- Reinforces the rubber diaphragm of a vacuum pump, so that pressure doesn't balloon its moving web.
- It is moulded in: a 0.25 mm film lies directly above, rubber below. The film's upper face at the rim is the datum.
- The middle, 58 across, stays flat over a steel disc that starts 2 below the datum.
- The rim is clamped outside 87 mm diameter, and the rubber ends at 93. Air must not creep along the threads to the outer edge.
- Between 58 and 87 the web flexes. The middle moves 3.5 mm up and down from the moulded position, 1,400 times a minute.
- Full vacuum pulls the web toward the gas with 0.1013 x π x (43.5² - 29²) = 335 N.
- 6,000 pieces a year.

Rubber alone would bulge under 335 N and lose swept volume, so a woven aramid layer takes the pull. It is dipped in fluoro-rubber to bond, and shaped on a form before moulding.

The cloth is 0.35 mm thick and lies right under the film.

Aramid hardly stretches, so the web needs spare length. Across 14.5 mm, a rise of 3.5 calls for √(14.5² + 3.5²) = 14.9 mm, which is 2.9% more than a flat ring has. A smooth fold, 1.8 mm high, makes the cloth about 15.0 mm long there. It bulges toward the gas, the way vacuum pulls it. The middle and the rim are flat.

The disc is 91 mm across. That puts 2 mm of cloth under the clamp all round, and leaves 1 mm for the rubber to close over the cut edge, so that no air wicks along the threads.

CAD program (FreeCAD, mm):

```python
"""Diaphragm fabric."""

from math import radians, sin

import FreeCAD as App
import Part
from FreeCAD import Vector

chamber_r = 43.5
crown_r = 29
fold_h = 1.8
facing_t = 0.25
fabric_t = 0.35
fabric_r = 45.5  # the rubber closes round the fabric's edge, so that no air wicks along it


def fold(z):
    """Points across the web, z under its face. The fold gives it the length for the stroke, and bulges the way that vacuum pulls."""
    return [Vector(crown_r + (chamber_r - crown_r) * k / 6, 0, z + fold_h * sin(radians(30 * k)) ** 2) for k in range(7)]


top = -facing_t
t = fabric_t
r = fabric_r

webs = []
for z in top, top - t:
    curve = Part.BSplineCurve()
    curve.interpolate(Points=fold(z), InitialTangent=Vector(1, 0, 0), FinalTangent=Vector(1, 0, 0))
    webs.append(curve.toShape())
crown = Part.makePolygon([Vector(crown_r, 0, top), Vector(0, 0, top), Vector(0, 0, top - t), Vector(crown_r, 0, top - t)])
rim = Part.makePolygon([Vector(chamber_r, 0, top), Vector(r, 0, top), Vector(r, 0, top - t), Vector(chamber_r, 0, top - t)])

profile = Part.Face(Part.Wire([webs[0]] + rim.Edges + [webs[1]] + crown.Edges[::-1]))
result = profile.revolve(Vector(0, 0, 0), Vector(0, 0, 1), 360)
Part.show(result)
```
